A piston in a 35 mm air cylinder lands on this adjustable stop with up to 1,540 N, 19 mm inside the housing's end face, and a user must shift that point by 0.75 mm each way without ever unscrewing the stop. Inward from the face the housing has an M40 × 1.5 thread to 6.3 mm, a 2.5 mm dog-point screw at 8.5 mm and a 36.6 mm bore from 11.5 to 19.5 mm for a 33 × 2 O-ring, with the air's feed slot in its last 3 mm; outward lie a 7 mm thick scale ring, with a slot 26.3 × 18.2 mm to turn the stop and a 40.2 mm recess 3.2 mm deep, and then an M16 × 1 lock nut. The piston's absorber rod, with an 8 mm button, stands 24 mm ahead of it and must be met 10 mm before landing; air at 8 bar has to get behind a landed piston, and 1,200 stops are needed a year.

One turned piece does the stopping, sealing and setting. Half a turn of the M40 × 1.5 thread is the 0.75 mm asked for. A groove 4 mm wide gives the 2.5 mm dog point just that travel each way, and then holds the sleeve in.

The nose is a ring of 32/26 mm. After its chamfers and air notches about 165 mm² bear, so 1,540 N makes 9 MPa, and hard-anodised 6061-T6 will do. The hollow is 14 mm deep: the rod stands out 24 mm, so it touches 10 mm early. A notch 4 mm wide and 2 mm deep across the face lets air in behind the piston.

The O-ring groove has a wall on both sides and stays in the smooth bore at every setting. Outside, a milled key 18 mm wide fits the scale ring and ends below its top, so the nut clamps the ring. The M16 × 1 stud follows.

The model, in CadQuery:

```python
"""Stop sleeve. Z runs outward from the stop face; at the middle setting the housing's end face is at z = 19."""

import math
import cadquery as cq

EDGE, LEAD_IN = 0.4, 0.8  # broken edges, and the chamfers that seals slide over
BORE = 35
MODULE = 1
TEETH = 28
SWING = 180
PITCH_R = MODULE * TEETH / 2
STROKE = PITCH_R * math.radians(SWING)
BODY_L = 186
CAP_THREAD = 40
CAP_PITCH = 1.5
STOP_SCREW_AT = 8.5
WIDE_BORE = BORE + 2 * LEAD_IN
PISTON_L = 104
STOP_X = (PISTON_L + STROKE) / 2
NOSE_D, NOSE_L, LAND_D, LAND_END, STOP_THREAD_END, DRIVE_END, STOP_L = 32, 3, WIDE_BORE - 0.2, 13.4, 20.5, 24.8, 32  # from the stop face
GLAND_AT, GLAND_W, GLAND_ROOT = 4, 2.6, 33.3  # the sleeve's O-ring 33 x 2 has a wall on each side, and stays in its bore at every setting
STOP_TRAVEL = CAP_PITCH / 2
DOG_D = 2.5
STOP_HOLLOW_D, STOP_HOLLOW_DEEP, NOTCH_W, NOTCH_DEEP = 26, 14, 4, 2
DRIVE_L = 26
DRIVE_W = 18
STUD_D = 16
STUD_RELIEF_D = 14.4
STUD_RELIEF_W = 1.6

STOP_EDGE, LAND_EDGE = 0.6, 0.3
DOG_GROOVE_AT = BODY_L / 2 - STOP_SCREW_AT - STOP_X - DOG_D / 2 - STOP_TRAVEL
DOG_GROOVE_END = DOG_GROOVE_AT + DOG_D + 2 * STOP_TRAVEL

STOP_OUTLINE = [
    # hollow
    (0, STOP_HOLLOW_DEEP),
    (STOP_HOLLOW_D / 2, STOP_HOLLOW_DEEP),
    (STOP_HOLLOW_D / 2, EDGE),
    (STOP_HOLLOW_D / 2 + EDGE, 0),
    # nose
    (NOSE_D / 2 - STOP_EDGE, 0),
    (NOSE_D / 2, STOP_EDGE),
    (NOSE_D / 2, NOSE_L),
    # land, with the O-ring gland and the groove for the stop screws
    (LAND_D / 2 - LAND_EDGE, NOSE_L),
    (LAND_D / 2, NOSE_L + LAND_EDGE),
    (LAND_D / 2, GLAND_AT),
    (GLAND_ROOT / 2, GLAND_AT),
    (GLAND_ROOT / 2, GLAND_AT + GLAND_W),
    (LAND_D / 2, GLAND_AT + GLAND_W),
    (LAND_D / 2, DOG_GROOVE_AT),
    (NOSE_D / 2, DOG_GROOVE_AT),
    (NOSE_D / 2, DOG_GROOVE_END),
    (LAND_D / 2, DOG_GROOVE_END),
    (LAND_D / 2, LAND_END),
    # thread
    (CAP_THREAD / 2 - STOP_EDGE, LAND_END),
    (CAP_THREAD / 2, LAND_END + STOP_EDGE),
    (CAP_THREAD / 2, STOP_THREAD_END - STOP_EDGE),
    (CAP_THREAD / 2 - STOP_EDGE, STOP_THREAD_END),
    # drive
    (DRIVE_L / 2, STOP_THREAD_END),
    (DRIVE_L / 2, DRIVE_END - STOP_EDGE),
    (DRIVE_L / 2 - STOP_EDGE, DRIVE_END),
    # stud, with its relief
    (STUD_RELIEF_D / 2, DRIVE_END),
    (STUD_RELIEF_D / 2, DRIVE_END + STUD_RELIEF_W),
    (STUD_D / 2, DRIVE_END + STUD_RELIEF_W),
    (STUD_D / 2, STOP_L - STOP_EDGE),
    (STUD_D / 2 - STOP_EDGE, STOP_L),
    (0, STOP_L),
]

sleeve = cq.Workplane("XZ").polyline(STOP_OUTLINE).close().revolve(360, (0, 0), (0, 1))

drive_flats = (
    cq.Workplane("XY", origin=(0, 0, STOP_THREAD_END))
    .circle(NOSE_D / 2)
    .slot2D(DRIVE_L + 0.1, DRIVE_W)
    .extrude(DRIVE_END - STOP_THREAD_END)
)
sleeve = sleeve.cut(drive_flats)

# lets the air behind a piston that stands on its stop
notch = cq.Workplane("XY").box(CAP_THREAD, NOTCH_W, NOTCH_DEEP, centered=(True, True, False))
sleeve = sleeve.cut(notch)

result = sleeve
```
